One rigid finger for a passive hand that people wear indoors; 20 a year. It turns on a fixed 6 mm aluminium tube between two dividers 14.9 mm apart, and is pressed shut by hand.

Take the tube's centre as datum, with y to the back of the hand and z to the fingertips. A pawl pivoting at y 5, z -25.5 mm pushes up into the finger with a nose 13 mm wide, whose corner sits at y 6.3, z -6.2. It must lock in seven places 14.5° apart, the first when the line from tube to pad leans 14° toward the palm. The pad is 70 mm from the tube and carries 22.3 N, which tries to open the finger. Inside the hand, nothing may swing beyond 10.3 mm radius. The root folds into a notch 15.6 mm wide. It should look like a finger, nail included.

At 70 mm, 22.3 N makes 1.56 N m. The pawl's line passes 7.5 mm from the tube, so a tooth takes 208 N. That settles the hub: teeth at 9.9 mm radius, just inside the room allowed, and 13 mm wide to use the whole nose. They are 1.35 mm deep along the locking face, about 1 mm radially, with 0.45 mm root radii against cracking. One face is square to the thrust; the other is a ramp that lifts the pawl as the finger shuts.

PLA, printed on its side, puts both bending and tooth load within the layers. The flanks of the toothed band slope so that they need no support. The hub is 14.4 mm wide, 0.25 clear on each side, and its bore is 6.3 mm on the 6 mm tube.

The shaft tapers from 14.2 mm, which enters the notch, to 12.1 mm where the blunt tip begins. Two fixed bends of 21° and 44° give it a natural curl and turn the pad to the load. The nail is a 1 mm recess.

The model, in FreeCAD:

```python
"""Middle finger."""

import FreeCAD as App
import Part
from FreeCAD import Vector
from math import atan, atan2, cos, degrees, radians, sin, tan

LEAD_IN = 0.4
TUBE_D = 6
TUBE_RUN_D = 6.3
KNUCKLE_Z = 150
PITCH = 18.7
FINGERS = {
    "index": (1.5 * PITCH, (32.5, 24, 24.5), 1),
    "middle": (0.5 * PITCH, (36, 24, 23), 2),
    "ring": (-0.5 * PITCH, (33.5, 24, 23), 3),
    "little": (-1.5 * PITCH, (28, 24, 23), 5),
}
FINGER_BENDS, FINGER_BEND_R, FINGER_RADII, FINGER_SET_BACK = (21, 44), (16, 9), (7.1, 7, 6.5, 5.9), 1
FINGER_TIP_L = 5
FINGER_TIP_RISE = 0.4
HUB_W, HUB_SIDE_R, HUB_R, BAND_R, BAND_W = 14.4, 6.5, 8.4, 9.7, 4.4
LOCKS, TOOTH_PITCH, TOOTH_AT, FIRST_LOCK = 7, 14.5, -47, 14  # the pads of all four fingers lock in one row, first at this angle from upright
TOOTH_R, TOOTH_W, TOOTH_DEPTH, TOOTH_ROOT_R = 9.9, 13, 1.35, 0.45  # inside the hand the band widens under blunt teeth, as a load seldom lies evenly on all four fingers
NAIL_W, NAIL_L, NAIL_DEPTH = 7.4, 12, 1
TIP = ((0, 1), (0.3, 0.98), (0.55, 0.91), (0.75, 0.78), (0.9, 0.58), (0.97, 0.38), (1, 0.15))  # share of the tip's length, share of its radius
PAWL_Y = 5
PAWL_Z = 124.5

ORIGIN, AXIS_X = Vector(0, 0, 0), Vector(1, 0, 0)


def polar(r, angle):
    """A vector in the YZ plane, its angle counted from y toward z."""
    return Vector(0, r * cos(radians(angle)), r * sin(radians(angle)))


def between(rows, at):
    """The row of a table at a value of its first column."""
    a, b = next((a, b) for a, b in zip(rows, rows[1:]) if at <= b[0] or b is rows[-1])
    return [u + (v - u) * (at - a[0]) / (b[0] - a[0]) for u, v in zip(a, b)]


def locking_face(r, at, gap, depth, pivot):
    """The gap between two tooth tips: its bottom, where a pawl's nose sits, the slope that lays the locking face square to the thrust toward the pawl's pivot, and the way of the ramp."""
    ramp, tip = sorted((polar(r, at - gap / 2), polar(r, at + gap / 2)), key=lambda v: v.y)
    slope = degrees(atan((tip.y - depth / 2 - pivot[0]) / (pivot[1] - tip.z)))
    bottom = tip - polar(depth, slope)
    return bottom, slope, (ramp - bottom).normalize()


FINGER_NOSE, FINGER_SLOPE, FINGER_RAMP = locking_face(TOOTH_R, TOOTH_AT, TOOTH_PITCH, TOOTH_DEPTH, (PAWL_Y, PAWL_Z - KNUCKLE_Z))


def tangent_arc(start, end, tangent):
    """An arc that leaves its start along the tangent."""
    chord = end - start
    way = Vector(tangent).normalize() + Vector(chord).normalize()
    middle = start + way * (chord.dot(chord) / 2 / chord.dot(way))
    return Part.Arc(start, middle, end).toShape()


def polyline(*points):
    return Part.makePolygon([Vector(x, y, 0) for x, y in points]).Edges


def turned(edges, arc=360):
    """A profile in the XY plane, revolved about x."""
    return Part.Face(Part.Wire(edges)).revolve(ORIGIN, AXIS_X, arc)


def hub(width, side_r, r, band_r):
    """A barrel with a band round its middle; the band's flanks slope so that they print without support."""
    half, band, foot = width / 2, BAND_W / 2, BAND_W / 2 + band_r - r
    return turned([
        *polyline((-half, side_r), (-half, 0), (half, 0), (half, side_r)),
        tangent_arc(Vector(foot, r, 0), Vector(half, side_r, 0), Vector(1, -0.05, 0)),
        *polyline((foot, r), (band, band_r), (-band, band_r), (-foot, r)),
        tangent_arc(Vector(-foot, r, 0), Vector(-half, side_r, 0), Vector(-1, -0.05, 0)),
    ])


def tooth_sector(start, arc):
    """The wide part of a finger's band, from that angle on; its flanks slope so that they print without support."""
    crest, half = TOOTH_W / 2, HUB_W / 2
    shoulder = TOOTH_R - half + crest
    outline = polyline((half, TUBE_D), (half, shoulder), (crest, TOOTH_R), (-crest, TOOTH_R), (-half, shoulder), (-half, TUBE_D), (half, TUBE_D))
    return turned(outline, arc).rotated(ORIGIN, AXIS_X, start)


def hub_bore(width):
    """A hole along x, with a lead-in at both mouths."""
    half, r = width / 2, TUBE_RUN_D / 2
    return turned(polyline((-half, 0), (half, 0), (half, r + LEAD_IN), (half - LEAD_IN, r), (LEAD_IN - half, r), (-half, r + LEAD_IN), (-half, 0)))


def tooth_gaps(corner, slope, ramp, turns, width):
    """Gaps with rounded roots in a hub's band: one face locks against the nose, the other lifts it."""
    size, face = BAND_W, polar(1, slope)
    setback = TOOTH_ROOT_R / tan(face.getAngle(ramp) / 2)
    start, end = corner + face * setback, corner + ramp * setback
    outline = [start, corner + face * size, corner + face * size + ramp * size, corner + ramp * size, end]
    profile = Part.Face(Part.Wire([*Part.makePolygon(outline).Edges, tangent_arc(end, start, corner - end)]))
    gap = profile.translated(Vector(-width / 2, 0, 0)).extrude(Vector(width, 0, 0))
    gaps = [gap.rotated(ORIGIN, AXIS_X, turn) for turn in turns]
    return gaps[0].multiFuse(gaps[1:]).removeSplitter()


def centre_line(lengths, bends, bend_radii):
    """Straight lengths from the hub outward, joined by bends toward the palm: the length and the turn of each piece."""
    setbacks = [0, *[r * tan(radians(bend) / 2) for bend, r in zip(bends, bend_radii)], 0]
    straights = [(length - a - b, 0) for length, a, b in zip(lengths, setbacks, setbacks[1:])]
    line = [straights[0]]
    for bend, r, straight in zip(bends, bend_radii, straights[1:]):
        line += [(r * radians(bend), bend), straight]
    return line


def line_length(line):
    return sum(length for length, bend in line)


def place_on(line, at, set_back):
    """The place at a length along a centre line, with z along the line and y to the outside of its curve."""
    point, turn = Vector(0, set_back, 0), 0
    for length, bend in line:
        step = min(at, length)
        half = bend * step / length / 2
        chord = step * sin(radians(half)) / radians(half) if half else step
        point = point + polar(chord, 90 + turn + half)
        turn += 2 * half
        at -= step
    return App.Placement(point, App.Rotation(AXIS_X, turn))


def ring(place, r, rise=0, along=0):
    wire = Part.Wire([Part.makeCircle(r)])
    wire.Placement = place * App.Placement(Vector(0, rise, along), App.Rotation())
    return wire


def digit(lengths, bends, bend_radii, radii, set_back, tip_l, tip_rise):
    """A rigid digit whose blunt tip rises toward a sunk nail on the outside of its curve."""
    line = centre_line(lengths, bends, bend_radii)
    length = line_length(line)
    taper = [(sum(lengths[:i]) / sum(lengths), r) for i, r in enumerate(radii)]
    shaft = 1 - tip_l / length
    count, tip_r = round(length / 2), between(taper, shaft)[1]
    tip = place_on(line, shaft * length, set_back)
    rings = [ring(place_on(line, s * length, set_back), between(taper, s)[1]) for s in [shaft * k / count for k in range(count)]]
    for along, share in TIP:
        rings.append(ring(tip, tip_r * share, tip_rise * tip_r * (1 - share), along * tip_l))
    body = Part.makeLoft(rings, True, False, False, 8)

    half, floor = NAIL_W / 2, tip_r - NAIL_DEPTH
    root, end = tip_l - NAIL_L, tip_l + NAIL_L
    left, right = Vector(-half, floor, root + half), Vector(half, floor, root + half)
    sides = Part.makePolygon([right, Vector(half, floor, end), Vector(-half, floor, end), left])
    outline = Part.Wire([Part.Arc(left, Vector(0, floor, root), right).toShape(), *sides.Edges])
    nail = Part.Face(outline).extrude(Vector(0, tip_r, 0))
    return body.cut(nail.transformed(tip.toMatrix()))


def lock_angle(name, clicks):
    """The angle of a finger's root at a locking place; its teeth are set out from its pad."""
    line = centre_line(FINGERS[name][1], FINGER_BENDS, FINGER_BEND_R)
    at = place_on(line, line_length(line) - FINGER_TIP_L, FINGER_SET_BACK).Base
    return FIRST_LOCK + clicks * TOOTH_PITCH - round(degrees(atan2(-at.y, at.z)), 1)


name = "middle"

turns = [-lock_angle(name, k) for k in range(LOCKS)]
part = hub(HUB_W, HUB_SIDE_R, HUB_R, BAND_R)
part = part.fuse(tooth_sector(TOOTH_AT + turns[-1] - TOOTH_PITCH, (LOCKS + 1.5) * TOOTH_PITCH)).removeSplitter()
part = part.cut(tooth_gaps(FINGER_NOSE, FINGER_SLOPE, FINGER_RAMP, turns, PITCH)).removeSplitter()
part = part.fuse(digit(FINGERS[name][1], FINGER_BENDS, FINGER_BEND_R, FINGER_RADII, FINGER_SET_BACK, FINGER_TIP_L, FINGER_TIP_RISE)).removeSplitter()
part = part.cut(hub_bore(HUB_W)).removeSplitter()

result = part
Part.show(result)
```
